Could you draw the piece that holds the right side of a small pilot's camera in its metal side plate? It should keep motor vibration from the camera.

Datum: the foot of the side plate, on its inner face; y forward, z up. The plate is 3.2 mm thick round a window with corners at (-16.6, 16.6), (-10.8, 8.8), (-7.7, 7.6), (0, 11), (0.4, 13.4), (-5, 20.7) and (-8, 21.5), all with 2 mm radius. The inner face is 11.5 mm from the aircraft's centre line.

Cameras are 19 or 20 mm wide and centred, with M2 side screws put in from outside. Their screw places differ, so leave a few millimetres of adjustment. The piece must stay in the window with the camera out. Outdoor use, 2,000 a year.

Vibration calls for a soft part between camera and metal, so this is silicone, compression-moulded to the shape of the window.

A plug fills the window's 3.2 mm depth and is 0.2 mm larger all round, so its squeeze holds it without glue. A 0.5 mm chamfer at the outer end leads it in from the inside.

A flange on the inner face reaches 1.4 mm past the window and stops the plug from going through. It is 1.5 mm thick: 11.5 less half of a 20 mm camera. A 20 mm camera just touches it, and a 19 mm one is drawn up by its screws.

Two slanted slots give the adjustment, with 3.8 and 4.6 mm of travel. They are 2 mm wide, so an M2 screw sits snugly and does not rattle. The slots go straight through, which keeps the mould simple.

CAD program (CadQuery, mm):

```python
"""Right camera insert."""

import math

import cadquery as cq

CAGE_X = 14
CAGE_T = 5
CAGE_WEB = 3.2
CAGE_WINDOW = [(-16.6, 16.6), (-10.8, 8.8), (-7.7, 7.6), (0, 11), (0.4, 13.4), (-5, 20.7), (-8, 21.5)]
CAGE_WINDOW_R = 2
CAMERA_W = 20  # a micro FPV camera, 19 or 20 wide
CAMERA_SLOTS = [((-10.1, 15.4), (-7.7, 18.4)), ((-7.8, 12.1), (-3.6, 13.9))]
CAMERA_SLOT_W, INSERT_FLANGE, INSERT_SQUEEZE, INSERT_EDGE = 2, 1.4, 0.2, 0.5
CAGE_INNER_X = CAGE_X - CAGE_T / 2


def cage_window(grown):
    window = cq.Wire.makePolygon([cq.Vector(0, y, z) for y, z in CAGE_WINDOW], close=True)
    window = window.fillet2D(CAGE_WINDOW_R, window.Vertices())
    return cq.Workplane("YZ").add(window).toPending().offset2D(grown)


flange_t = CAGE_INNER_X - CAMERA_W / 2
part = cage_window(INSERT_SQUEEZE).extrude(CAGE_WEB).faces(">X").edges().chamfer(INSERT_EDGE)
part = part.union(cage_window(INSERT_FLANGE).extrude(-flange_t))

for (y0, z0), (y1, z1) in CAMERA_SLOTS:
    length = math.hypot(y1 - y0, z1 - z0) + CAMERA_SLOT_W
    angle = math.degrees(math.atan2(z1 - z0, y1 - y0))
    part = part.cut(
        cq.Workplane("YZ")
        .moveTo((y0 + y1) / 2, (z0 + z1) / 2)
        .slot2D(length, CAMERA_SLOT_W, angle)
        .extrude(CAGE_T, both=True)
    )

result = part
```
